- Forms the floor and both side walls of a baking chamber that reaches 300 °C, with steam and grease.
- Datum: chamber's left inner wall x = 0, floor z = 0, rear face of the front sheet y = 0 (mm).
- Clear width 440 for a 400 mm tray.
- Front sheet: 1 mm 430 stainless, to be joined gas-tight.
- Roof: underside z = 268, with edges turned up 14 at both walls.
- Back: front face y = 705, with edges turned rearward 14.
- A beam at y = 705 to 719 carries the rear from below.
- Right wall passes four M12 heater bushes at y = 319, 379 and z = 16, 252, and three M10 glands at (y, z) = (144, 223), (434, 14), (414, 223).
- Deck and shelf bring 100 N each.
- 2,000 a year.

Spills run to the floor, so I keep seams out of the two long lower corners: one sheet folded into a U makes the floor and both walls.

The walls rise to z = 282 and the sheet runs back to y = 719. Roof and back therefore lap it by 14 mm, which gives spot-welding electrodes a flange to grip. The front edge butts against the front sheet.

The material is 1 mm 430 stainless. Heated by 280 K, its 440 mm width grows about 1.3 mm, and the front sheet in the same steel grows with it. The upright walls, 283 mm deep, act as beams between front sheet and rear beam, so 1 mm is stiff enough for the tray loads.

Heater holes are 12.5 mm and gland holes 10.5 mm, cut by laser in the flat before folding.

The part in OpenSCAD (millimetres):

```openscad
// Liner shell. The brief's datum lies at x = 76, y = 51, z = 112 here; the axes run the same way.

$fn = 96;

SHEET = 1;
LAP = 14;
JAMB_L = 58;
JAMB_R = 534;
MID_X = (JAMB_L + JAMB_R) / 2;
DOOR_T = 44;
SEAL_GAP = 6;
FRAME_Y = DOOR_T + SEAL_GAP;
CHAMBER_W = 440;
FLOOR_Z = 112;
ROOF_Z = 380;
WALL_L = MID_X - CHAMBER_W / 2;
WALL_R = MID_X + CHAMBER_W / 2;
LINER_FRONT = FRAME_Y + SHEET;
LINER_REAR = 770;
CHAMBER_Y = 400;
HEATER_ENDS = 60;
HEATER_GAP = 16;
HEATER_ZS = [ROOF_Z - HEATER_GAP, FLOOR_Z + HEATER_GAP];
HEATER_HOLES = [for (z = HEATER_ZS, s = [-1, 1]) [CHAMBER_Y + s * HEATER_ENDS / 2, z]];
BULB_L = 120;
BULBS = [[290, 335], [580, 126], [560, 335]];  // top heat, bottom heat, cut-out
CAPILLARY_LEAD = 35;
CAPILLARY_HOLES = [for (b = BULBS) [b[0] - BULB_L / 2 - CAPILLARY_LEAD, b[1]]];

eps = 0.01;

module holes(d, points, depth = 4) {
    for (p = points)
        translate([WALL_R - eps, p[0], p[1]])
            rotate([0, 90, 0])
                cylinder(d = d, h = depth + eps);
}

// Cross-section of a block along the liner with its two lower corners rounded.
module trough(left, right, under, rim, radius) {
    hull() {
        for (x = [left + radius, right - radius])
            translate([x, under + radius])
                circle(r = radius);
        translate([left, under + radius])
            square([right - left, rim - under - radius]);
    }
}

left = WALL_L - SHEET;
right = WALL_R + SHEET;
under = FLOOR_Z - SHEET;
rim = ROOF_Z + LAP;

module shell() {
    difference() {
        translate([0, LINER_REAR, 0])
            rotate([90, 0, 0])
                linear_extrude(height = LINER_REAR - LINER_FRONT)
                    difference() {
                        trough(left, right, under, rim, 2 * SHEET);
                        trough(WALL_L, WALL_R, FLOOR_Z, rim + eps, SHEET);
                    }
        holes(12.5, HEATER_HOLES);
        holes(10.5, CAPILLARY_HOLES);  // M10 stuffing glands
    }
}

shell();
```
